Carries a coil spring's push to the link that snaps a lighter's lid. Datum: deck top, on the bore's axis, z up.

- Bore Ø5.1, blind, with its spring seat at z −20.5. Its wall reaches up to z −3.0 at the pin's ends and to z 0 in front, but only to z −4.6 at the rear.
- Spring: Ø4.8 outside, 13.4 free, 7 N/mm. It must give 14 N with the lid shut.
- Link: 1.21 thick, end radius 1, on a loose Ø1 x 4 pin across the bore. The pin's centre is at z −4.85 shut, −5.43 at dead centre and −3.63 open.
- The link leans rearward, 52° from vertical when shut and 11° when open.
- The pin must not work out.
- 36,500 cycles, greased, petrol vapour.
- Yearly need: 2,000.

Shut, the leaning link pushes the plunger sideways with 14 × tan 52° = 18 N, so it needs a good guide. I make it Ø5 and 5.4 long. The pin sits 1.2 below the top, inside the guided length, so the side push does not tip the plunger out of line.

The spring fixes the other end: 14 N is 2 mm of squeeze, which puts the flat foot 4.2 below the pin.

It is turned from 303 stainless, which cuts freely and does not rust. A slot 1.6 wide and 2.4 deep takes the link. The cross hole is 1.05, drilled in a jig. The 4 mm pin is shorter than the plunger's diameter, so the bore's wall shuts it in without a clip. Chamfers of 0.2 on the round edges help it into the bore.

The part in CadQuery (millimetres):

```python
"""Lid plunger. Origin: centre of the link pin, on the bore's axis, z up."""

import cadquery as cq

LINK_SLOT = 1.6
LINK_HOLE = 1.05
EYE_R = 1
EYE_PLAY = 0.2
PUSH_BORE = 5.1
PUSH_D = 5
PUSH_H = 4.2

plunger = (
    cq.Workplane("XY", origin=(0, 0, -PUSH_H))
    .circle(PUSH_D / 2)
    .extrude(PUSH_H + EYE_R + EYE_PLAY)
    .edges("%CIRCLE")
    .chamfer(EYE_PLAY)
)
slot = cq.Workplane("XY").box(PUSH_BORE, LINK_SLOT, 2 * (EYE_R + EYE_PLAY))
link_hole = cq.Workplane("XZ").circle(LINK_HOLE / 2).extrude(PUSH_D, both=True)

result = plunger.cut(slot).cut(link_hole)
```
